A greenhouse robot has a bumper at each end, held 130 mm away from the body. This part is the main piece of the holder. Two flat side plates, 3 mm thick, will be welded to it, with their outer faces at y = ±108.

Origin: the body's end wall, at the holder's top edge; x outward, z up. The wall has M6 threads at y = ±80, z = -20 and -54. The bumper is a 25 mm square tube whose back lies at x = 130 and whose middle is at z = -15; M5 screws come from behind at y = ±70. Below, a cable grommet 18 mm across sits in the wall at y = 0, z = -80, and must stay free.

If the robot drives against a wall, its wheels can push with 1.7 kN along x. Screwdrivers must reach both sets of screws. Yearly need: 100, painted with the body.

The push runs along x, close to the top edge. A flat top plate that runs the same way carries the load mainly as compression: 1,700 N / (210 x 3 mm) = 2.7 MPa. So stiffness and welding set the sheet, not strength, and I use 3 mm DC01, as thick as the side plates.

One strip, laser-cut and folded twice, gives back, top and front. It is 210 mm wide, so the side plates close it at y = ±108 and make a box.

The back reaches down 70 mm, enough for both rows of M6 screws, and ends 1 mm above the cable grommet. The front needs only 28 mm, for the M5 screws at z = -15. The box therefore tapers outward.

It stays open below. Through that opening the fitter reaches the M6 heads on the back and the M5 heads behind the front, and water runs out.

CAD program (FreeCAD, mm):

```python
"""Bumper bracket. Back, top and front of a tapered box, open below; x = 0 is the body's end wall and z = 0 its top."""

import FreeCAD as App
import Part
from FreeCAD import Vector

CLEAR = {3: 3.4, 4: 4.5, 5: 5.5, 6: 6.6, 8: 9, 10: 11}
BRACKET_TOP = 132
BRACKET_REACH = 130
BRACKET_Y = 108
BRACKET_ROOT = 70
BRACKET_TIP = 28
BUMPER_SHEET = 3
STIFFENER_YS = (-80, 80)
BRACKET_SCREW_ZS = (BRACKET_TOP - 20, BRACKET_TOP - 54)
BRACKET_SCREWS = [(y, z) for y in STIFFENER_YS for z in BRACKET_SCREW_ZS]
BUMPER_DROP = 15
BUMPER_SCREW_YS = (-200, -70, 70, 200)


def fold_edges(shape, z, length):
    """The edges of a bent sheet's corners: those along y at height z."""
    return [e for e in shape.Edges
            if abs(e.CenterOfMass.z - z) < 1e-4 and abs(e.BoundBox.YLength - length) < 1e-3]


def bore(d, depth, face, spots):
    """Holes into a face that looks along x, from its origin."""
    return [Part.makeCylinder(d / 2, depth, face + Vector(0, y, z), Vector(-1, 0, 0)) for y, z in spots]


t, x = BUMPER_SHEET, BRACKET_REACH
width = 2 * (BRACKET_Y - t)
section = [(x, -BRACKET_TIP), (x, 0), (0, 0), (0, -BRACKET_ROOT),
           (t, -BRACKET_ROOT), (t, -t), (x - t, -t), (x - t, -BRACKET_TIP)]
points = [Vector(px, -width / 2, pz) for px, pz in section]
p = Part.Face(Part.makePolygon(points + points[:1])).extrude(Vector(0, width, 0))

# t is the inside radius of the folds
p = p.makeFillet(2 * t, fold_edges(p, 0, width))
p = p.makeFillet(t, fold_edges(p, -t, width))

holes = bore(CLEAR[6], t, Vector(t, 0, -BRACKET_TOP), BRACKET_SCREWS)
holes += bore(CLEAR[5], t, Vector(x, 0, -BUMPER_DROP), [(y, 0) for y in BUMPER_SCREW_YS[1:-1]])

result = p.cut(holes)
Part.show(result)
```
